Inside an earthed steel case sits a power board at up to 390 V, and the gaps to the case are small. Design the insulation below and beside the board. Datum: x from the case's middle, y back from its front, z up.

- Case: floor top z 1.8, with a spring strip 0.2 thick on it; wall inner faces x −35.05 and 35.95; ledges along the right at z 38.4, reaching in to x 33.
- Board: 67 wide, underside z 8.7, lead ends down to z 7.3, rubber feet down to z 2.7. It starts at y 31, but at y 23.5 right of x 8.
- Bushes, 5.5 across: (28.3, 28) and (±28.3, 179.5).
- Fan: left of x 6, back to y 28.8.
- Fan leads, 1.2 thick: along the left wall, in a recess that takes its inner face out to x −35.85 at y 18–168, z 8–25; they turn inward behind y 137 to a low-voltage card.
- Lamp leads, 0.9 thick, low voltage: along the right wall, at the board's height.

It goes in from above before the board and must stay put without fasteners. V-0, 55 °C ambient, 50,000 a year.

The board's edge runs 2.35 from the recessed left wall and 2.45 from the right one. The lamp's leads lie in the right gap and leave at most 1.55. The fan's leads run above the board, at z 18–23, but nothing holds them up, and one that sinks to the board's edge leaves at most 1.15. That is too close for 390 V in bare air, so the insulation has to turn up at the sides. A folded tray does this in one piece.

It is 0.5 mm flame-retardant polycarbonate film, cut on a steel-rule die and folded warm. The floor lies at z 2.0–2.5, on the spring strip and just under the board's feet. The sides stand at x ±34, a quarter of a millimetre off the board, and reach z 38.2. On the right they end just under the ledges, which keep the tray down. The film bows inward to pass them.

The front bush goes through a 5.9 hole and pins the tray. Its rear edge, at y 176.5, stops short of the other two bushes.

The front left corner is cut away round the fan. The left side ends at y 137, where the fan's leads turn in and only low voltage remains.

CAD program (OpenSCAD, mm):

```openscad
// Liner. A tray of insulating film under and on both sides of the board; the front standoff pins it.

$fn = 96;

WIDTH = 73.5;
LENGTH = 185;
BOTTOM = 1;
TOP = 40;
T = 0.8;
GAP = 0.2;
RIGHT = WIDTH / 2;
FLOOR = BOTTOM + T;
ROOF = TOP - T;
SPRING_T = 0.2;
TONGUE = [8, 23.5];
BOARD_SCREWS = [[28.3, 28], [-28.3, 179.5], [28.3, 179.5]];
STANDOFF = 5.5;
LINER_T = 0.5;
LINER_X = 34;
LINER_END = 176.5;
LINER_LEFT = [30, 137];

low = FLOOR + SPRING_T + LINER_T / 2;
high = ROOF - T - GAP;
turn = 1.5 * LINER_T;
eps = 0.01;

// A block as high as the case, from the edges of its rectangle.
module span(u0, u1, v0, v1) {
    translate([u0, v0, 0])
        cube([u1 - u0, v1 - v0, TOP]);
}

// A block along the liner, x to each side, with its lower long edges rounded.
// It runs over the ends of the liner by extra.
module block(x, z0, z1, r, extra = 0) {
    translate([0, LINER_END + extra, 0])
        rotate([90, 0, 0])
            linear_extrude(LINER_END - TONGUE[1] + 2 * extra)
                hull() {
                    for (side = [-1, 1])
                        translate([side * (x - r), z0 + r])
                            circle(r);
                    translate([-x, z0 + r])
                        square([2 * x, z1 - z0 - r]);
                }
}

module liner() {
    difference() {
        block(LINER_X + LINER_T / 2, low - LINER_T / 2, high, 2 * LINER_T);
        block(LINER_X - LINER_T / 2, low + LINER_T / 2, high + eps, LINER_T, eps);
        span(-RIGHT, TONGUE[0] - 1, 0, LINER_LEFT[0]);
        span(-RIGHT, turn - LINER_X, LINER_LEFT[1], LENGTH);
        translate(BOARD_SCREWS[0])
            cylinder(h = TOP, r = STANDOFF / 2 + GAP);
    }
}

liner();
```
